A round sensor sits in a socket at the back of a motor. It has to be turned by hand to its zero and then held there, so I need a small clamp, three to a motor, 6,000 a year.

Datum is the flat face round the socket; radii are from the sensor's axis. Each clamp has an M4 thread at radius 41 mm, 7.5 mm deep. The sensor's rim reaches out to 36.5 mm and its top is 4 mm above the datum. Above the rim the sensor's body has a radius of 34 mm. A cover's wall stands at 48.2 mm.

The holding force only has to beat 0.03 N m of friction and the machine's vibration. It's dry in there, at about 90 °C. Fitters work through the open back, so nothing should need lining up.

If the clamp is round, it works at any angle round its screw, and it comes off a bar lathe complete. I turn it from free-cutting steel, with a 4.5 mm hole for the M4 screw, and zinc plate it.

The lip is 13 mm across and 2 mm thick. It reaches in to 41 - 6.5 = 34.5 mm, so it covers 2 mm of the rim and stays 0.5 mm off the sensor's body. On the other side it clears the cover by 0.7 mm.

The foot is 8.6 mm across, which leaves 0.2 mm to the rim, so the sensor turns freely while the screws are loose. The lip's underside is level with the top of the rim, but the foot ends 0.1 mm above the datum. So the lip bears on the rim before the foot can touch, and the screw's pull reaches the sensor.

The part in build123d (millimetres):

```python
"""Sensor clamp."""

from build123d import *

CLEAR = {2.5: 2.7, 3: 3.4, 4: 4.5, 5: 5.5, 8: 9}
SMALL_LEAD_IN = 0.3
SPIGOT_L = 5
COVER_AT = 118
SENSOR_AT = 116
CLAMP_AT = COVER_AT + SPIGOT_L
SENSOR_RIM_T = 11
CLAMP_D, CLAMP_LIP_D, CLAMP_LIP_T, CLAMP_H = 8.6, 13, 2, SENSOR_AT + SENSOR_RIM_T - CLAMP_AT


def outline(points, plane=Plane.XY):
    """A closed sketch through (x, y) or (x, y, corner radius)."""
    with BuildSketch(plane) as sketch:
        with BuildLine():
            Polyline([p[:2] for p in points], close=True)
        make_face()
        for x, y, *radius in points:
            if radius:
                fillet(sketch.vertices().sort_by_distance((x, y, 0))[0], radius[0])
    return sketch.sketch


def section(points):
    """A half section (radius, z) for a revolve about z."""
    return outline(points, Plane.XZ)


SENSOR_CLAMP = [(CLAMP_D / 2 - SMALL_LEAD_IN, 0.1), (CLAMP_D / 2, 0.1 + SMALL_LEAD_IN), (CLAMP_D / 2, CLAMP_H), (CLAMP_LIP_D / 2, CLAMP_H),
                (CLAMP_LIP_D / 2, CLAMP_H + CLAMP_LIP_T)]  # its foot stands 0.1 short, so that the lip bears first
half_section = [(CLEAR[4] / 2, SENSOR_CLAMP[0][1]), *SENSOR_CLAMP, (CLEAR[4] / 2, SENSOR_CLAMP[-1][1])]

with BuildPart() as part:
    revolve(section(half_section), Axis.Z)

result = part.part
```
